Four power leads, each 2.2 mm thick, leave a servo motor through a rectangular plastic outlet, filled with epoxy to 3 mm below its rim; a plug must close that last space to IP55, space the leads and ease their bend. The opening measures 17.5 by 7.3 mm on the epoxy and widens to 17.6 by 7.4 mm at the rim, and the leads stand in a row at 4 mm pitch, centred on its length but 0.7 mm off the centre line of its width. It is pushed in by hand over the leads before their connector is fitted, lives beside a warm motor with oil about, and is needed 50,000 times a year.

Nitrile rubber stands the oil and gives enough to seal on both the outlet and the leads. It is pressed and cured in a shut mould, with a pin for each hole.

The plug is 3 mm thick, as deep as the space it fills. Rubber keeps its volume, so once squeezed in it bulges about 0.4 mm past the rim, where nothing stands in its way. It measures 18.1 by 7.9 mm, about 0.3 mm over the opening on every side, and that squeeze both seals and holds it. The widening of the opening takes only 0.03 mm of it away at the rim.

Four holes of 2 mm grip the 2.2 mm leads. They sit 0.7 mm off the centre line, as the leads do, so no lead is pulled sideways. Between two holes 2 mm of rubber remains, and about as much beyond the outer ones. A 0.5 mm chamfer round the inner face lets the oversize plug start into the opening.

The part in FreeCAD (millimetres):

```python
"""Lead seal. Shuts the outlet's end on top of the potting, spaces the four leads and eases their bend."""

import math
import FreeCAD as App
import Part
from FreeCAD import Vector

DRAFT = 0.6  # degrees, on mouldings
OUTLET_NECK = (25.2, 18, 7.8)  # reach from the axis, width, length
OUTLET_END = 35.7
NECK_SHIFT = 0.8
HEAD_ROOM = (17.4, 7.2, 0.1)  # width, length, shift
OUTLET_STEP = OUTLET_NECK[0] + 1.2  # a step inside the outlet: HEAD_ROOM is its opening's size here, and widens toward the rim
LEAD_SEAL = (3, 0.3, 2)  # thickness, how much it is over the outlet's room all round, holes
SEAL_X = OUTLET_END - LEAD_SEAL[0]
LEAD_PITCH = 4


def lean(length, angle=DRAFT):
    """What a drafted wall gives way over that length."""
    return length * math.tan(math.radians(angle))


def lead_places():
    """Across the outlet, from the top: earth, U, V, W."""
    return [LEAD_PITCH * (1.5 - k) for k in range(4)]


thick, over, hole = LEAD_SEAL
grow = over + lean(SEAL_X - OUTLET_STEP)
width = HEAD_ROOM[0] + 2 * grow
length = HEAD_ROOM[1] + 2 * grow

seal = Part.makeBox(width, length, thick, Vector(-width / 2, -length / 2, 0))
seal = seal.makeFillet(0.7, [e for e in seal.Edges if abs(e.CenterOfMass.z - thick / 2) < 0.01])
seal = seal.makeChamfer(0.5, [e for e in seal.Edges if e.CenterOfMass.z < 0.01])
holes = [
    Part.makeCylinder(hole / 2, thick + 2, Vector(y, NECK_SHIFT - HEAD_ROOM[2], -1))
    for y in lead_places()
]
seal = seal.cut(holes)

result = seal
Part.show(result)
```
